- Links a hand knob under a magnetizing coil to the nest that lifts magnets out of its bore. One per fixture, 40 a year.
- Datum: the underside of the plastic liner in the bore; heights in mm.
- Liner: its floor is 21.5 thick, with a 20.5 hole that guides this part.
- Nest: at rest its underside lies on that floor. It has an M16 x 2 thread right through its own 20 mm floor. A magnet lies on top, and this part must not touch it.
- Knob: 50 across, with an M8 stud 16 long and a 28 mm hub. It is fitted from below, after nest and rod have gone in from above.
- Stroke: 80 upward, ended by the hub against the liner's underside.
- Load: about 5 N to lift. Allow 100 N at the knob's edge if the nest jams.
- The upper end sits in a pulsed field above 3 T. No grease.

The stroke sets the length. At rest the rod reaches from the nest, 21.5 mm up, to 80 mm below the liner, so the body is 101.5 mm long. When the knob's hub meets the liner, the nest has risen 80 mm.

A steel rod would pick up eddy currents in the bore. I turn it from acetal, which also slides dry in the liner. At 20 mm it passes the 20.5 mm hole from above, before the knob is on.

The M16 end is 19 mm long in a 20 mm floor, so it stays 1 mm short of the magnet. Behind the thread a relief 4 mm wide and 13 mm across lets the nest screw down tight on the 20 mm shoulder.

That relief is the weakest section. A 100 N push at the knob's edge bends it with 100 x 25 = 2,500 N mm, and 2,500/216 = 12 MPa, against about 65 MPa for acetal.

The M8 hole in the lower end is 22 mm deep for a 16 mm stud, which leaves room for the tap's lead.

The model, in OpenSCAD:

```openscad
// Ejector rod. z = 0 is the shoulder under the nest, at rest 21.5 above the liner's underside.

$fn = 96;

DRILL_POINT = 118;
SPIRAL_L = 30;
SEPARATOR_T = 4;
THERMAL_PAD_T = 0.5;
CHEEK_T = 15;
COIL_L = 2 * SPIRAL_L + SEPARATOR_T;
PLATE_T = 3;
PLATE_Z = COIL_L / 2 + THERMAL_PAD_T;  // these three count from the coil's middle
CHEEK_Z = PLATE_Z + PLATE_T;
COIL_H = CHEEK_Z + CHEEK_T;
EDGE = 0.5;
BLANK_H = 20;
BLANK_RISE = 1;
NEST_FLOOR = 20;
NEST_LIFT = 80;
ROD_D = 20;
SPINDLE_D = 16;
SPINDLE_L = 19;
RELIEF_D = 13;
RELIEF_W = 4;
KNOB_HOLE = 22;
LINER_FLOOR = COIL_H + BLANK_RISE - BLANK_H / 2 - NEST_FLOOR;
ROD_L = LINER_FLOOR + NEST_LIFT;
eps = 0.01;

// A blind hole with the drill's point, down from z = 0.
module drilled(d, depth) {
    rotate_extrude()
        polygon([
            [0, eps],
            [0, -depth - d / 2 / tan(DRILL_POINT / 2)],
            [d / 2, -depth],
            [d / 2, eps]
        ]);
}

module spindle() {
    c = 3 * EDGE;
    rotate_extrude()
        polygon([
            [0, RELIEF_W],
            [SPINDLE_D / 2, RELIEF_W],
            [SPINDLE_D / 2, SPINDLE_L - c],
            [SPINDLE_D / 2 - c, SPINDLE_L],
            [0, SPINDLE_L]
        ]);
}

module rod() {
    difference() {
        union() {
            spindle();
            translate([0, 0, -eps])
                cylinder(d = RELIEF_D, h = RELIEF_W + 2 * eps);
            translate([0, 0, -ROD_L])
                cylinder(d = ROD_D, h = ROD_L);
        }
        translate([0, 0, -ROD_L])
            rotate([180, 0, 0])
                drilled(8, KNOB_HOLE);
    }
}

rod();
```
